Between a reducer and the forearm of a robot, this part carries 200 N m of peak twist and about 250 N m of bending. Heights are from the reducer's mounting face. The output, 97 mm across, ends at 25 mm and has twelve M5 threads on a 72 mm circle and a 4 mm dowel hole on that circle, midway between two threads. Inside it, an input shaft 44 mm across spins and ends at 26 mm; outside it, the fixed housing reaches 21 mm high up to 115 mm diameter, and its screw heads 16 mm. The forearm seats at 41 mm in a 148 mm bore, with six M8 screws and a 6 mm dowel on a 128 mm circle, the dowel midway between two screws. A cable tube, 33 mm across, passes through the centre and is held at 41 mm by three M3 on a 46 mm circle. Make 1,000 a year.

The two screw circles are too far apart for one set of screws, so a disc joins them: bolted down to the output inside, tapped for the forearm outside. It is turned from C45 and blackened. Steel gives the M8 screws strong threads and holds pressed dowels.

The disc is 16 mm thick over the output. Its M5 heads are sunk 10 mm and leave a 6 mm web under them, so the face stays flat for the forearm. Bending puts about 4 × 250 / (12 × 0.072) = 1,160 N on the most loaded M5 and 1,300 N on the worst M8.

A 3 mm skirt centres the disc on the 97 mm output and stays 1 mm above the fixed housing. The rim, 0.12 mm under 148 mm, centres the forearm. A shallow relief of 48 mm diameter clears the spinning shaft by 1 mm at its end. The 33 mm bore takes the cable tube.

CAD program (build123d, mm):

```python
"""Forearm adapter."""

import math
from typing import NamedTuple
from build123d import *

LEAD = 0.5
PRESS = 0.03
PITCH = {3: 0.5, 4: 0.7, 5: 0.8, 6: 1, 8: 1.25, 10: 1.5, 12: 1.75}
CLEAR = {3: 3.4, 4: 4.5, 5: 5.5, 6: 6.6, 8: 9, 10: 11, 12: 13.5}
HEAD = {3: 5.5, 4: 7, 5: 8.5, 6: 10, 8: 13, 10: 16, 12: 18}  # ISO 4762
DRILL_POINT = 140
DOWEL = (6, 16)
SMALL_DOWEL = (4, 12)
SLIP = 0.1
OUT_DOWEL_ANGLE = 15  # on the screw circle of each output face


class Wave(NamedTuple):
    """A hollow strain wave unit: the flange's input side on z = 0, output face toward +z."""
    name: str
    grams: tuple
    outside: float
    flange: float
    circle: float
    screw: int
    body: float
    depth: float
    out_z: float
    long: float
    bore: float
    shaft: float
    out_d: float
    out_circle: float
    in_d: float
    in_circle: float
    in_screw: int


REDUCER_4 = Wave("hollow-shaft strain wave reducer size 32 with crossed roller bearing, 50 to 1, 76 N m", (3060, 900, 400), 147, 11, 132, 5, 115, 32.5, 25, 65.5, 36, 44, 97, 72, 54, 45, 4)
ADAPTER_D = 148
ADAPTER_FACE = 41
FOREARM_CIRCLE = 128
SLEEVE_4 = (33, 29, -58)


def facing(way, at):
    """The plane at that coordinate which looks that way. Its own x is the piece's x, or its y on the planes that look along x."""
    normal = Vector(*[(1 if way[0] == "+" else -1) * (way[1] == a) for a in "XYZ"])
    return Plane(Vector(*[at * (way[1] == a) for a in "XYZ"]), x_dir=(0, 1, 0) if way[1] == "X" else (1, 0, 0), z_dir=normal)


def polar(r, angle):
    return r * math.cos(math.radians(angle)), r * math.sin(math.radians(angle))


def ring(d, count, start=0, about=(0, 0)):
    return [(about[0] + polar(d / 2, start + 360 * k / count)[0], about[1] + polar(d / 2, start + 360 * k / count)[1]) for k in range(count)]


def outline(*corners):
    """A face through corners (u, v), or (u, v, radius) where one is rounded."""
    with BuildSketch(mode=Mode.PRIVATE) as sketch:
        points = [c[:2] for c in corners]
        area = sum(a[0] * b[1] - a[1] * b[0] for a, b in zip(points, points[1:] + points[:1]))
        Polygon(*(points if area > 0 else points[::-1]), align=None)
        for corner in corners:
            if len(corner) > 2:
                fillet(sketch.vertices().sort_by_distance((*corner[:2], 0))[0], corner[2])
    return sketch.sketch.face()


def turned(*profile):
    """A body of revolution about z through corners (radius, z) or (radius, z, rounding)."""
    return Solid.revolve(Plane.XZ * outline(*profile), 360, Axis.Z)


def upright(plane):
    """-1 where the plane's second axis runs against the piece's. Features are given in the piece's own directions."""
    return -1 if min(plane.y_dir) < -0.999 else 1


def spots_on(plane, spots):
    return [plane.location * Pos(u, v * upright(plane)) for u, v in spots]


class Holes(NamedTuple):
    """Drilled holes, 'deep' at full size under the plane. thread: tapped so deep, d being the thread's size. sink: diameter and depth of a counterbore."""
    name: str
    plane: Plane
    spots: list
    d: float
    deep: float
    thread: float = 0
    sink: tuple = ()
    reamed: float = 0
    pitch: float = 0

    @property
    def drill(self):
        return round(self.d - (self.pitch or PITCH[self.d]) + 0.01, 1) if self.thread else round(self.d - 0.2, 1) if self.reamed else self.d

    def cutters(self):
        r, size = self.drill / 2, self.thread or self.reamed
        steps = [(r, -size)] * (size < self.deep) + [(self.d / 2, -size)] if size else []
        mouth = [(self.d / 2, -self.sink[1]), (self.sink[0] / 2, -self.sink[1]), (self.sink[0] / 2, 0)] if self.sink else [(self.d / 2, 0)]
        tool = turned((0, -self.deep - r / math.tan(math.radians(DRILL_POINT / 2))), (r, -self.deep), *steps, *mouth, (0, 0))
        return [at * tool for at in spots_on(self.plane, self.spots)]


def reamed(name, plane, spot, d, deep, beyond=1.5):
    """beyond: how much deeper it is drilled."""
    return Holes(name, plane, [spot], d, deep + beyond, reamed=deep)


def dowel_hole(plane, spot, size, play=SLIP, beyond=1.5):
    """For half of a dowel."""
    return reamed("dowel", plane, spot, size[0] + play, size[1] / 2 + 1, beyond)


def tapped(name, plane, spots, size, thread, pitch=0):
    """Tapped holes, drilled three pitches deeper than their thread."""
    return Holes(name, plane, spots, size, thread + 3 * (pitch or PITCH[size]), thread, pitch=pitch)


def cleared(name, plane, spots, size, deep, sink=0):
    """Clearance holes for cap screws, drilled past the far face, with a counterbore so deep."""
    return Holes(name, plane, spots, CLEAR[size], deep + 1, sink=(HEAD[size] + 1, sink) if sink else ())


def machine(cuts):
    """Takes each feature, in its turn, out of the part that is being built."""
    for cut in cuts:
        add(cut.cutters(), mode=Mode.SUBTRACT)


FOREARM_SPOTS = ring(FOREARM_CIRCLE, 6)
FOREARM_DOWEL = polar(FOREARM_CIRCLE / 2, 30)


def out_dowel(reducer):
    return polar(reducer.out_circle / 2, OUT_DOWEL_ANGLE)


SLEEVE_4_CIRCLE = 46
ADAPTER_WEB, ADAPTER_PLAY = 6, 0.12


def adapter_profile():
    seat, r, pilot, bore = REDUCER_4.out_z, (ADAPTER_D - ADAPTER_PLAY) / 2, REDUCER_4.out_d / 2, SLEEVE_4[0] / 2
    return [(bore, seat + 2), (REDUCER_4.shaft / 2 + 2, seat + 2), (REDUCER_4.shaft / 2 + 2, seat), (pilot, seat), (pilot, seat - 3 + LEAD), (pilot + LEAD, seat - 3), (r - LEAD, seat - 3), (r, seat - 3 + LEAD),
            (r, ADAPTER_FACE - 1), (r - 1, ADAPTER_FACE), (bore + LEAD, ADAPTER_FACE), (bore, ADAPTER_FACE - LEAD)]


def adapter_cuts():
    face, thick = facing("+Z", ADAPTER_FACE), ADAPTER_FACE - REDUCER_4.out_z
    return [cleared("output screws", face, ring(REDUCER_4.out_circle, 12), REDUCER_4.screw, thick, thick - ADAPTER_WEB), tapped("forearm screws", face, FOREARM_SPOTS, 8, thick + 5.5),
            tapped("sleeve screws", face, ring(SLEEVE_4_CIRCLE, 3), 3, 7), dowel_hole(face, FOREARM_DOWEL, DOWEL, -PRESS),
            reamed("output dowel", face, out_dowel(REDUCER_4), SMALL_DOWEL[0] - PRESS, thick + 1)]


profile = adapter_profile()
cuts = adapter_cuts()

with BuildPart() as part:
    add(turned(*profile))
    machine(cuts)

result = part.part
```
